- Fixed point under a drone's spray tank for the motor end of a pump; the pump's inlet union holds its other end.
- Datum: the pump's axis, level, 39 mm below the tank's floor. x is rearward.
- Tank: blown HDPE, about 2.5 mm thick. It must not be pierced.
- Pump bracket: a ring 59 mm across round the pump, with a 3.6 mm flange that lies flat against this part. Two M4 bolts with nuts at (−19.5, 29.5) and (−33, 15).
- The pump must come off without disturbing this part.
- Load: pump about 0.45 kg, so 13 N in any direction at 3 g.
- Pesticide, fertiliser, vibration.
- 60,000 each year.

Since the tank can't be pierced, the lug is welded on, and only HDPE welds to HDPE. That settles the material; the shape suits a simple injection mould with no slides.

A foot 52 × 12 mm and 3.5 mm thick spreads the load on the thin tank wall. From it a 3.6 mm web hangs down to the two bolt holes, 4.5 mm across. A 60 mm round cut clears the bracket's ring by 0.5 mm, so the pump and its bracket come away together once the bolts are out.

The worst load is sideways along the pump's axis. If the lug took all of it, the web would bend most across the upper bolt hole, where 29 mm of width is left: 13 × 29.5 / (29 × 3.6² / 6) = 6.1 MPa, low for HDPE. The outline follows the bolts forward and is cut short at the rear, where nothing is fixed.

The part in FreeCAD (millimetres):

```python
"""Pump lug. Welded under the tank; x points to the rear."""

import math
import FreeCAD as App
import Part
from FreeCAD import Vector

DRAFT = 1
PUMP_DROP = 39
PUMP_MOTOR_D = 52
BRACKET_WEB, BRACKET_SCREWS = 3.6, [(-19.5, 29.5), (-33, 15)]


def tan(degrees):
    return math.tan(math.radians(degrees))


def oblong(x0, x1, y0, y1):
    return [(x0, y0), (x1, y0), (x1, y1), (x0, y1)]


def sketch(corners, inset=0, z=0):
    """The wire through counterclockwise, convex corners (x, y) or (x, y, radius), drawn in by inset."""
    points = [Vector(c[0], c[1], z) for c in corners]
    turns = []
    for k, corner in enumerate(corners):
        a = (points[k] - points[k - 1]).normalize()
        b = (points[(k + 1) % len(points)] - points[k]).normalize()
        p = points[k] + Vector(0, 0, 1).cross(a + b) * (inset / (1 + a.dot(b)))
        if len(corner) > 2:
            r, half = corner[2] - inset, math.acos(a.dot(b)) / 2
            middle = p + (b - a).normalize() * (r * (1 / math.cos(half) - 1))
            turns.append([p - a * (r * math.tan(half)), middle, p + b * (r * math.tan(half))])
        else:
            turns.append([p])
    edges = []
    for turn, following in zip(turns, turns[1:] + turns[:1]):
        if len(turn) > 1:
            edges.append(Part.Arc(*turn).toShape())
        edges.append(Part.LineSegment(turn[-1], following[0]).toShape())
    return Part.Wire(edges)


def prism(corners, z0, z1, back):
    """The outline at z0 drawn to z1 with draft, and to the other side as far as back."""
    wires = [sketch(corners, abs(z - z0) * tan(DRAFT), z) for z in (back, z0, z1)]
    return Part.makeLoft(wires, True, True)


web = prism([(-34, PUMP_DROP - 1), (-39, 30, 4), (-39, 9, 4), (0, 9), (12, PUMP_DROP - 1)], 0, BRACKET_WEB / 2, back=-BRACKET_WEB / 2)
flange = prism(oblong(-35, 17, PUMP_DROP - 3.5, PUMP_DROP), 0, 6, back=-6)
lug = web.fuse(flange).removeSplitter()

# The motor's bore widens from the middle to both sides
r = (PUMP_MOTOR_D + 8) / 2
r_end = r + 7 * tan(DRAFT)
bore = Part.makeCone(r_end, r, 7, Vector(0, 0, -7)).fuse(Part.makeCone(r, r_end, 7))
lug = lug.cut(bore)

for x, y in BRACKET_SCREWS:
    lug = lug.cut(Part.makeCylinder(4.5 / 2, 6, Vector(x, y, -3)))

result = lug
Part.show(result)
```
